Petrol for a slope mower: at least 5 litres, in a space on the deck 115 mm wide, 320 mm long and 250 mm high, filler cap included. An actuator's pin and the engine's shroud bound its width, so the walls must not touch them when they swell.

The tank stands on foam pads. A steel strap, 20 mm wide and 2 mm thick, runs along its length over the top and holds it on banks of 45 degrees. These bought fittings go into the top:
- a push-in filler neck for a 36 mm hole, whose cap is 52 mm across and stands 22 mm high;
- a rubber bung for a 10 mm hole, with a 16 mm head and the pick-up pipe.

We need 300 a year, and there is little money for tooling.

At 300 a year a blow mould would be hard to pay back, so the tank is rotationally moulded in HDPE, in a simple mould parted at half height. HDPE stands petrol and knocks.

The outside is 100 x 290 x 202 mm with 3 mm walls, which holds about 5.2 litres to the brim. In a 115 mm space that leaves 15 mm of width for swelling. With the cap on, the height is 224 mm. The box's outer edges have a 10 mm radius, so that the powder can flow and the corners don't come out thin.

The strap lies in a channel 3 mm deep, which keeps it from slipping sideways on a bank. The channel is 25 mm off the middle and the filler hole 15 mm to the other side, so the cap clears the strap by 4 mm. The bung's hole is 42 mm further along, beside the cap.

Both holes are cut after moulding, to fit their seals.

CAD program (build123d, mm):

```python
"""Fuel tank."""

from math import pi, tan
from build123d import *

TANK_W = 100
TANK_L = 290
TANK_H = 202
TANK_R = 10
TANK_WALL = 3
TANK_NECK_X = 15
TANK_MOUTH_D = 36
TANK_OUTLET = (26, 42)
TANK_OUTLET_D = 10
STRAP_X = -25
STRAP_W = 20
STRAP_SINK = 3


def tank_body(less):
    """The tank's outer shape, or its inner one less a wall; the strap lies in a channel across the top."""
    top, floor = TANK_H - less, STRAP_W / 2 + 0.5 + less * tan(pi / 8)
    with BuildPart() as body:
        with Locations((0, 0, TANK_H / 2)):
            Box(TANK_W - 2 * less, TANK_L - 2 * less, TANK_H - 2 * less)
        fillet(body.edges(), TANK_R - less)
        with BuildSketch(Plane.XZ):
            Polygon(*[(STRAP_X + k * (floor + rise), top - STRAP_SINK + rise) for k, rise in ((-1, 0), (1, 0), (1, 2 * STRAP_SINK), (-1, 2 * STRAP_SINK))], align=None)
        extrude(amount=TANK_L, both=True, mode=Mode.SUBTRACT)
    return body.part


with BuildPart() as tank:
    add(tank_body(0))
    add(tank_body(TANK_WALL), mode=Mode.SUBTRACT)
    with Locations((TANK_NECK_X, 0, TANK_H)):
        Hole(TANK_MOUTH_D / 2, 2 * TANK_WALL)
    with Locations((*TANK_OUTLET, TANK_H)):
        Hole(TANK_OUTLET_D / 2, 2 * TANK_WALL)

result = tank.part
```
